Behind each clear nose lens of a camera drone sits a cup that holds the LED and throws its light forward. An aircraft has two, which makes 40,000 a year.

Datum: the face where the cup meets the lens, whose bore there is 13.4 mm. Behind that face the body's two halves leave 1.4 mm of a groove 18 mm across, then an inner lip with an opening of 16.2 mm. The LED is 5 mm across and 8.6 mm long with a collar at its base, 5.8 mm across and 1 mm thick. It goes in from behind and is glued, with its tip 1.4 mm behind the datum. It gives off well under 0.1 W of heat. There is no load to speak of: the groove keeps lens and cup in place without clamping them.

So little heat allows ABS, and white ABS scatters enough light to need no plating.

The flange is 17.7 mm across and 1.3 mm thick, so the groove holds it together with the lens, with 0.1 mm of play behind it. Behind it the cup is 15.6 mm across and clears the inner lip by 0.3 mm. The inside curves from the 13.4 mm mouth down to a seat 5.16 mm across, which guides the LED with 0.08 mm all round. The tail ends 9 mm behind the lens. The LED's collar stops against it, and that puts the tip where it belongs. A chamfer of 0.15 mm leads the LED in and leaves the collar a rim of 0.17 mm to stop on. One of 0.3 mm would open the bore to 5.76 mm and leave a rim of only 0.02 mm, so a collar slightly under size would sink into it.

The injection mould's core runs right through the seat, so the bore needs no drilling. The gate is on a flat of the flange, clear of the groove.

The model, in CadQuery:

```python
"""Lamp reflector. The cup behind the lens, with a seat for a 5 mm LED."""

import cadquery as cq

GATE_SINK = 0.6  # a gate's vestige lies this far under a face that seats
LAMP_FLANGE_R, LAMP_FLANGE = 8.85, 1.3
LAMP_FLAT = LAMP_FLANGE_R - GATE_SINK  # a flat on the flange keeps the gate clear of the body's groove
LAMP_LENS_R = 7.9
LENS_WALL = 1.2
REFLECTOR_DEPTH, LED_D = 8, 5


def arc_middle(start, end, tangent):
    """The middle point of the arc that leaves start along tangent and ends at end."""
    p, t = cq.Vector(*start), cq.Vector(*tangent).normalized()
    chord = cq.Vector(*end) - p
    u = chord.normalized()
    return (p + (u + t) * (chord.Length / (2 * (1 + u.dot(t))))).toTuple()[:2]


mouth, seat = LAMP_LENS_R - LENS_WALL, LED_D / 2 + 0.08
rim, tail = (mouth + 1.1, -LAMP_FLANGE), (seat + 1.3, 1 - REFLECTOR_DEPTH)
lip, throat = (mouth, 0), (seat, 1.8 - REFLECTOR_DEPTH)

cup = (
    cq.Workplane("XZ")
    .moveTo(*lip)
    .lineTo(LAMP_FLANGE_R, 0)
    .lineTo(LAMP_FLANGE_R, -LAMP_FLANGE)
    .lineTo(*rim)
    .threePointArc(arc_middle(rim, tail, (-0.2, -1)), tail)
    # the chamfer at the tail is small, so that the LED's collar has a rim to stop on
    .lineTo(seat + 1.2, -REFLECTOR_DEPTH - 1)
    .lineTo(seat + 0.15, -REFLECTOR_DEPTH - 1)
    .lineTo(seat, -REFLECTOR_DEPTH - 0.85)
    .lineTo(*throat)
    .threePointArc(arc_middle(lip, throat, (-0.15, -1)), lip)
    .close()
    .revolve(360, (0, 0), (0, 1))
)
flat = (
    cq.Workplane("YZ", origin=(LAMP_FLAT, 0, 0))
    .rect(2 * LAMP_FLANGE_R, 2 * LAMP_FLANGE_R)
    .extrude(LAMP_FLANGE_R)
)

result = cup.cut(flat)
```
